The gear chamber in a robot's wrist has a round opening in its side wall, which must be closed oil-tight.

The neighbour is an aluminium housing:
- Bore 46 mm, 24 mm deep, with a small lead-in of 0.8 mm at its mouth.
- Round it a flat milled face 78 mm across. It is the floor of a recess, about 2 to 8 mm deep because the housing's side is curved.
- In this face three M4 threads, 9 mm deep, equally spaced on a 62 mm circle.

The oil splashes but is not under pressure, and the wrist turns over, so the opening is at times at the bottom. The outside sees dust, splashed water and the odd knock against a fixture, so nothing should stick out that catches. Fitters must be able to take the part off and put it back without new sealing paste. 400 a year.

No sealing paste means an O-ring, and a ring on a spigot seals even if the screws are a little loose. The cap is turned from 6061-T6, then drilled and tapped on the mill.

The spigot is 45.9 mm in diameter and 9 mm long, an easy fit in the 46 mm bore. Its groove has a floor of 42.8 mm, so a 2 mm cord has 1.6 mm of room and is squeezed by a fifth. The groove begins 3.1 mm below the flange, well past the bore's lead-in, so the ring seals on the straight wall.

The flange is 76 mm across, which fits the 78 mm face, and 7 mm thick. Three counterbores 4 mm deep sink the M4 heads flush and leave 3 mm of metal under them. M4 × 10 screws then reach 7 mm into the threads. The edges have 1 mm chamfers, which also lead the ring's end of the spigot into the bore.

A plain outer face would give fitters no proper hold to take the cap off. The ring grips the bore, and the flange lies in the recess with only 1 mm round it, too little for a lever. So the middle of the outer face has a blind M4 thread, 8 mm deep. One of the cap's own screws, turned 6 mm into it, leaves 4 mm free under its head, where pliers or a claw can draw the cap out. The drill's point ends 10.4 mm down in the 16 mm of metal there, so 5.6 mm stay closed against the oil.

The part in OpenSCAD (millimetres):

```openscad
// Gear cap.

$fn = 96;
eps = 0.01;

PITCH = 0.7;  // M4
CLEAR = 4.5;  // M4
O_GROOVE = [2.7, 1.6];  // width, depth

CAP_D = 76;
CAP_BORE = 46;
CAP_RING = -4.5;
CAP_SCREWS = [62, 3, 90];  // pitch circle, count, start angle
CAP_TOP = 7;
SPIGOT_D = CAP_BORE - 0.1;
SPIGOT_END = -9;
EDGE = 1;
SCREW_SINK = [7.6, 4];  // a counterbore (d, depth)
PULLER_D = 4;
PULLER_DEPTH = 8;

// The outer line (r, z) of the turned piece, revolved.
module turned() {
    rotate_extrude()
        polygon([
            [0, SPIGOT_END],
            [SPIGOT_D / 2 - EDGE, SPIGOT_END],
            [SPIGOT_D / 2, SPIGOT_END + EDGE],
            [SPIGOT_D / 2, 0],
            [CAP_D / 2 - EDGE, 0],
            [CAP_D / 2, EDGE],
            [CAP_D / 2, CAP_TOP - EDGE],
            [CAP_D / 2 - EDGE, CAP_TOP],
            [0, CAP_TOP]
        ]);
}

// The groove for an O-ring on a spigot that goes into this bore.
module ring_groove(bore, middle) {
    rotate_extrude()
        translate([bore / 2 - O_GROOVE[1], middle - O_GROOVE[0] / 2])
            square([3, O_GROOVE[0]]);
}

module screw_hole() {
    translate([0, 0, -1])
        cylinder(d = CLEAR, h = CAP_TOP + 2);
    translate([0, 0, CAP_TOP - SCREW_SINK[1]])
        cylinder(d = SCREW_SINK[0], h = SCREW_SINK[1] + 1);
}

// A blind tapped hole, down from z = 0, with its drill's point.
module tapped_hole(d, depth) {
    core = d - PITCH;
    deep = depth + 2 * PITCH;
    rotate_extrude()
        polygon([
            [0, 1],
            [d / 2, 1],
            [d / 2, -depth],
            [core / 2, -depth],
            [core / 2, -deep],
            [0, -deep - 0.3 * core]
        ]);
}

difference() {
    turned();
    ring_groove(CAP_BORE, CAP_RING);

    for (k = [0 : CAP_SCREWS[1] - 1])
        rotate([0, 0, CAP_SCREWS[2] + 360 * k / CAP_SCREWS[1]])
            translate([CAP_SCREWS[0] / 2, 0, 0])
                screw_hole();

    // puller: one of the cap's own screws draws it out
    translate([0, 0, CAP_TOP])
        tapped_hole(PULLER_D, PULLER_DEPTH);
}
```
